This block ends the swing of a robot's outer arm in both directions. It stands on the inner arm's centre line, 207 mm from the elbow axis, where the aluminium casting has a boss of 52 × 84 mm, deep enough for a 7 mm pocket with 12 mm of metal below. The outer arm's underside passes 12 mm above the inner arm's top. Its two steel blocks arrive flat against the sides, parallel to the centre line: they should touch an elastic pad (24 mm long, 16 thick, 9 high, one a side) at 41.5 mm from that line, and steel at 34 mm. A blow brings 12 J, and the motor can push with 410 N m. We build 600 robots a year.

The motor's push at this lever is 410 / 0.207 = 2.0 kN, and a blow adds to it. I don't want that on the screws, so the block sits 7 mm deep in a pocket, and four M6 screws only hold it down.

It is C45, 36 × 68 mm and 16 mm high. That leaves 9 mm above the arm, level with the pads and 3 mm below the passing arm.

Each side has a recess 26 mm wide and 8.5 mm deep. A 16 mm pad then stands 7.5 mm proud, at 41.5 mm from the centre line, with 1 mm at each end to bulge into. Once it is squeezed flush, the block's own steel at 34 mm takes over. The 5 mm corner radii leave no flat there, only an edge at each end of the recess. Squeezing the pad by 7.5 mm turns the arriving block 2.2° past parallel, so it lands only on the edge nearer the elbow, 194 mm from the axis, with 410 / 0.194 = 2.1 kN. It overlaps that edge by 7 mm of height. With the recess beside it the edge has no backing, and C45 gives way there at about 400 MPa, so the push flattens it to a width of 2100 / (7 × 400) = 0.75 mm. On a 5 mm radius, met at 2.2°, that is 0.75² / 10 + 0.75 × 0.038 = 0.08 mm deep, so it holds the motor's push.

The screws stand on 18 × 32 mm, which leaves 4 mm between their counterbores and the recesses. The plan is laser cut from plate, then counterbored, tumbled and zinc plated.

CAD program (build123d, mm):

```python
"""Elbow stop. The origin is on the inner arm's centre line, 207 from the elbow axis; x runs along the arm, and z = 0 is the pocket's floor, 7 below the arm's top."""

import math
from collections import namedtuple
from build123d import *

STOP_H = 16
STOP_R = 5
ELBOW_STOP = (393, 36, 68)  # centre's distance from the inner arm's other axis, the shoulder (not used here); length, width
STOP_PAD, STOP_PAD_SUNK = (24, 16, 2), 8.5  # polyurethane in both flanks of the elbow stop: length, thickness, corner
CONDUIT_THREAD = 36
BUFFER = dict(thread=14, length=70, stroke=12, rod=5, button=11, nut=(17, 5))
THREAD_PITCH = {3: 0.5, 4: 0.7, 5: 0.8, 6: 1, 8: 1.25, 10: 1.5, 12: 1.75, 16: 2, BUFFER["thread"]: 1.5, CONDUIT_THREAD: 1.5}
TAP_DRILL = {3: 2.5, 4: 3.3, 5: 4.2, 6: 5, 8: 6.8, 10: 8.5, 12: 10.2, 16: 14, BUFFER["thread"]: 12.5, CONDUIT_THREAD: 34.5}
CLEAR = {3: 3.4, 4: 4.5, 5: 5.5, 6: 6.6, 8: 9, 10: 11, 12: 13.5, 16: 17.5}
COUNTERBORE = {4: 8, 5: 10, 6: 11, 8: 15, 16: 26}
REAMING = 0.2
CUT = Mode.SUBTRACT
HANGING = (Align.CENTER, Align.CENTER, Align.MAX)


def grid(dx, dy, centre=(0, 0)):
    return [(centre[0] + i * dx / 2, centre[1] + j * dy / 2) for i in (-1, 1) for j in (-1, 1)]


def up(z, spots):
    return [Pos(x, y, z) for x, y in spots]


Holes = namedtuple("Holes", "kind size places depth sink", defaults=[0])
ELBOW_STOP_SPOTS = grid(18, 32)
ELBOW_STOP_HOLES = [Holes("counterbore", 6, up(STOP_H, ELBOW_STOP_SPOTS), STOP_H, 6.4)]


def prism(face, z0, z1, mode=Mode.ADD, plane=Plane.XY):
    extrude(plane.offset(z0) * face, amount=z1 - z0, dir=plane.z_dir, mode=mode)


def cut_holes(rows):
    for kind, size, places, depth, sink in rows:
        with Locations(places):
            Cylinder((CLEAR[size] if kind in ("clear", "counterbore", "countersink") else size) / 2, depth, align=HANGING, mode=CUT)
            if kind == "tap":
                Cylinder(TAP_DRILL[size] / 2, sink or depth + 2.5 * THREAD_PITCH[size], align=HANGING, mode=CUT)
            elif kind == "ream" and sink:
                Cylinder((size - REAMING) / 2, sink, align=HANGING, mode=CUT)
            elif kind == "counterbore":
                Cylinder(COUNTERBORE[size] / 2, sink, align=HANGING, mode=CUT)
            elif kind == "countersink":
                Cone(0.62 * size - 0.5, 1.12 * size, 0.5 * size + 0.5, align=HANGING, mode=CUT)
            elif kind == "break":
                Cone(size / 2 - depth, size / 2 + 3 * depth, 4 * depth, mode=CUT)


def outline(corners):
    """A face through corners (x, y) or (x, y, radius)."""
    points, runs = [Vector(c[0], c[1]) for c in corners], []
    for k, point in enumerate(points):
        back, ahead = (points[k - 1] - point).normalized(), (points[(k + 1) % len(points)] - point).normalized()
        r, half = corners[k][2] if len(corners[k]) > 2 else 0, math.radians(back.get_angle(ahead)) / 2
        middle = point + (back + ahead).normalized() * (r / math.sin(half) - r) if r else None
        runs.append((point + back * (r / math.tan(half)), middle, point + ahead * (r / math.tan(half))))
    edges = []
    for k, (start, middle, end) in enumerate(runs):
        if (start - runs[k - 1][2]).length > 1e-6:
            edges.append(Edge.make_line(runs[k - 1][2], start))
        if middle is not None:
            edges.append(Edge.make_three_point_arc(start, middle, end))
    return Face(Wire(edges))


def symmetric(half):
    """A face from the corners of its half at +y."""
    return outline(half + [(x, -y, *r) for x, y, *r in half[::-1] if y])


def elbow_stop_plan():
    """Each flank has a recess in which its pad can bulge."""
    x, y, recess, floor = ELBOW_STOP[1] / 2, ELBOW_STOP[2] / 2, STOP_PAD[0] / 2 + 1, ELBOW_STOP[2] / 2 - STOP_PAD_SUNK
    return symmetric([(x, y, STOP_R), (recess, y), (recess, floor, STOP_PAD[2]), (-recess, floor, STOP_PAD[2]), (-recess, y), (-x, y, STOP_R)])


plan = elbow_stop_plan()
holes = ELBOW_STOP_HOLES

with BuildPart() as block:
    prism(plan, 0, STOP_H)
    cut_holes(holes)

result = block.part
```
